Subject: wheel centre for a small robot car, 10,000 a year.

It joins a gearmotor shaft to a soft tyre. Measure outward from the gearbox face. The shaft is 5.5 mm with flats 3.7 mm apart; it ends at 9.25 mm, and the last 8 mm are flat. Two bolt heads, 5.6 mm across, stand 22.6 mm from the axis and reach out to 5.4 mm.

The tyre's middle plane lies at 18.5 mm. Its feet span 21.4 mm and have a free bore of 48.4 mm; they want about 2% of stretch. Beside them the tyre has room for flanges up to 53.8 mm across.

The motor stalls at 80 N mm, and the wheel carries 5 N. Pupils press it on by hand, with no screw. It is used indoors and gets knocked about.

The shaft ends far inboard of the tyre's middle, and bolt heads stand in the way. I put five spokes near the outer face and run a long boss inward to the shaft, ending 1.25 mm from the gearbox. The rim starts at 6 mm, and a bevel inside its edge gives the bolt heads more room.

ABS suits the knocks, and at this volume a mould pays. Its halves meet behind the spokes, and two slides form the tyre's bed: 49.4 mm across, between flanges. The rim is 1.5 to 1.8 mm thick, and a rib 1.4 mm thick stiffens each spoke from behind.

The bore grips the flats over about 7 mm. Stall torque acts as a couple of roughly 80 / 2.7 = 30 N on half of each flat, some 2 MPa. Crush ribs, 0.2 mm tight across the flats, hold the wheel on, and a tapered mouth starts the shaft.

The model, in FreeCAD:

```python
"""Hub. z runs outward along the axle, from the rim's inner face."""

import FreeCAD as App
import Part
from FreeCAD import Vector
from math import cos, hypot, radians, sin, tan

WHEEL_W = 25
RIM_R, RIM_BORE_R, FLANGE_R, FLANGE = 24.7, 22.9, 26.8, 1.8
BEVEL_R, BEVEL_H = 25.5, 1.5
SPOKES = 5
SPOKE_BACK = 20.4
SPOKE_FACE = 23.4
BOSS_END, FIT, CRUSH = -4.75, 0.02, 0.2  # interference of the seat, and across its ribs
LEAD_IN, LEAD_IN_ANGLE = 1, 35  # at the mouth of a seat
SHAFT_D = 5.5
SHAFT_FLATS = 3.7
FLAT_L = 8

ORIGIN, AXLE = Vector(0, 0, 0), Vector(0, 0, 1)


def tapered_bar(x0, y0, x1, y1, z, height, taper):
    """Bar along x, of half width y0 at x0 and y1 at x1, with draft on all four sides."""
    inset = abs(height) * tan(radians(taper))
    slope = (y1 - y0) / (x1 - x0)
    side = inset * hypot(1, slope)

    def outline(xa, ya, xb, yb, level):
        return [
            Vector(xa, -ya, level), Vector(xb, -yb, level),
            Vector(xb, yb, level), Vector(xa, ya, level),
        ]

    base = outline(x0, y0, x1, y1, z)
    end = outline(
        x0 + inset, y0 + slope * inset - side,
        x1 - inset, y1 - slope * inset - side,
        z + height,
    )
    loops = [base, end]
    for i in range(4):
        j = (i + 1) % 4
        loops.append([base[i], base[j], end[j], end[i]])
    faces = [Part.Face(Part.makePolygon(loop + loop[:1])) for loop in loops]
    return Part.makeSolid(Part.makeShell(faces))


def double_d(diameter, flats, z, height, taper=0):
    r = diameter / 2
    if taper:
        barrel = Part.makeCone(r, r - height * tan(radians(taper)), height, Vector(0, 0, z))
    else:
        barrel = Part.makeCylinder(r, height, Vector(0, 0, z))
    y = (diameter + 1) / 2
    return barrel.common(tapered_bar(-flats / 2, y, flats / 2, y, z, height, taper))


def shaft_seat():
    """Double-D bore with two crush ribs on each flat."""
    x = (SHAFT_FLATS - CRUSH + 0.6) / 2
    crush_ribs = [
        Part.makeCylinder(0.3, FLAT_L, Vector(sx * x, y, BOSS_END))
        for sx in (-1, 1)
        for y in (-1, 1)
    ]
    return double_d(SHAFT_D - FIT, SHAFT_FLATS - FIT, BOSS_END, FLAT_L).cut(crush_ribs)


def seat_mouth():
    return double_d(SHAFT_D + LEAD_IN, SHAFT_FLATS + LEAD_IN, BOSS_END, LEAD_IN, LEAD_IN_ANGLE)


def revolved(section):
    """Solid of revolution about the axle from (radius, z) points."""
    outline = Part.makePolygon([Vector(r, 0, z) for r, z in section])
    return Part.Face(outline).revolve(ORIGIN, AXLE, 360)


def edges_at(shape, z):
    return [e for e in shape.Edges if abs(e.CenterOfMass.z - z) < 0.001]


def around(shape):
    """One copy of the shape for each spoke."""
    return [shape.rotated(ORIGIN, AXLE, 90 + i * 360 / SPOKES) for i in range(SPOKES)]


root, half = 10.6, radians(180 / SPOKES)

# Star of spokes: each runs on past the centre, so that neighbours meet at the root radius
flare = (root * sin(half) - 3.2) / (24.2 - root * cos(half))
inner_x = -2
inner_y = 3.2 + flare * (24.2 - inner_x)
spokes = around(
    tapered_bar(inner_x, inner_y, 24.2, 3.2, SPOKE_BACK, SPOKE_FACE - SPOKE_BACK, 5)
)
hub = spokes[0].multiFuse(spokes[1:]).removeSplitter()
root_edges = []
for edge in hub.Edges:
    c = edge.CenterOfMass
    if max(abs(c.x), abs(c.y)) < 12 and SPOKE_BACK + 0.5 < c.z < SPOKE_FACE - 0.5:
        root_edges.append(edge)
hub = hub.makeFillet(1.5, root_edges)
front = max(hub.Faces, key=lambda f: f.CenterOfMass.z)
hub = hub.makeFillet(1, front.Edges)

# Rim with two flanges, a bevel that clears the motor bolts, and the lip that the spokes meet
rim = revolved([
    (RIM_BORE_R + 0.3, BEVEL_H), (BEVEL_R, 0), (FLANGE_R - 0.6, 0),
    (FLANGE_R - 0.6, FLANGE - 0.2), (RIM_R, FLANGE),
    (RIM_R, WHEEL_W - FLANGE), (FLANGE_R, SPOKE_FACE), (FLANGE_R - 0.05, WHEEL_W),
    (RIM_BORE_R, WHEEL_W), (RIM_BORE_R - 0.2, SPOKE_BACK + 1.4), (21.3, SPOKE_BACK + 1.4),
    (21.2, SPOKE_BACK), (RIM_BORE_R, SPOKE_BACK), (RIM_BORE_R + 0.3, BEVEL_H),
])
rim = rim.makeFillet(1, edges_at(rim, WHEEL_W))

# Ribs and boss
ribs = around(tapered_bar(13.3 - 20.6 / 2, 0.7, 13.3 + 20.6 / 2, 0.7, SPOKE_BACK, -6, 1))
boss = revolved([
    (0, BOSS_END), (4.1, BOSS_END), (4.4, SPOKE_BACK - 1.8), (6, SPOKE_BACK - 1.8),
    (8.5, SPOKE_BACK), (0, SPOKE_BACK), (0, BOSS_END),
])
boss = boss.makeFillet(0.8, edges_at(boss, SPOKE_BACK - 1.8))
hub = hub.fuse(rim).removeSplitter()
hub = hub.multiFuse(ribs).fuse(boss).removeSplitter()

# Dish
hub = hub.cut(Part.makeCone(5.5, 8.5, 2.8, Vector(0, 0, SPOKE_FACE - 2.8)))

# Seat for the double-D shaft, cored on up to the dish
core = double_d(SHAFT_D - CRUSH, SHAFT_FLATS - 1.5 * CRUSH, BOSS_END + FLAT_L, 15, 1)
hub = hub.cut(shaft_seat()).cut(seat_mouth()).cut(core).removeSplitter()

result = hub
Part.show(result)
```
